- Trim for a benchtop liquid handling robot. It lies on the flat base, along the foot of the column's front panel.
- The panel is 528 mm wide and its lower edge stands 1 mm above the base. Cover this gap for at least 120 mm to each side of the panel's middle.
- Cover the 4 mm end of a stud that shows in the panel's face, 100 mm left of the middle and 11 mm above the base.
- The deck plate's edge lies 20 mm in front of the panel.
- No load but a hand with a cloth.
- Water spills and wiping with 70% ethanol, at 15 to 30 °C.
- 300 a year.

The strip has to hide a gap and a stud's end, and it carries nothing. One section can do this along the whole length, so I extrude it in PVC and saw it to 294 mm. That is 54 mm more than the 240 mm asked, so it need not be placed exactly.

The stud's upper edge is 11 + 2 = 13 mm above the base. The strip is 14 mm high and covers it. It is 11 mm deep, which leaves 9 mm to the deck plate. Its flat underside is glued to the base, and its flat back lies against the panel.

A hollow of 7 x 8 mm leaves 2 mm at the front, back and bottom. The top is 4 mm thick, so the groove of 2 x 2 mm along it still has 2 mm beneath. How PVC and glue stand up to repeated ethanol is to be tested.

The part in CadQuery (millimetres):

```python
"""Strip."""

import cadquery as cq

STRIP_LENGTH = 294

section = [(0, 0), (0, 14), (-4, 14), (-4, 12), (-6, 12), (-6, 14), (-11, 14), (-11, 0)]
strip = (
    cq.Workplane("YZ")
    .polyline(section)
    .close()
    .moveTo(-5.5, 6)
    .rect(7, 8)
    .extrude(STRIP_LENGTH / 2, both=True)
)

result = strip
```
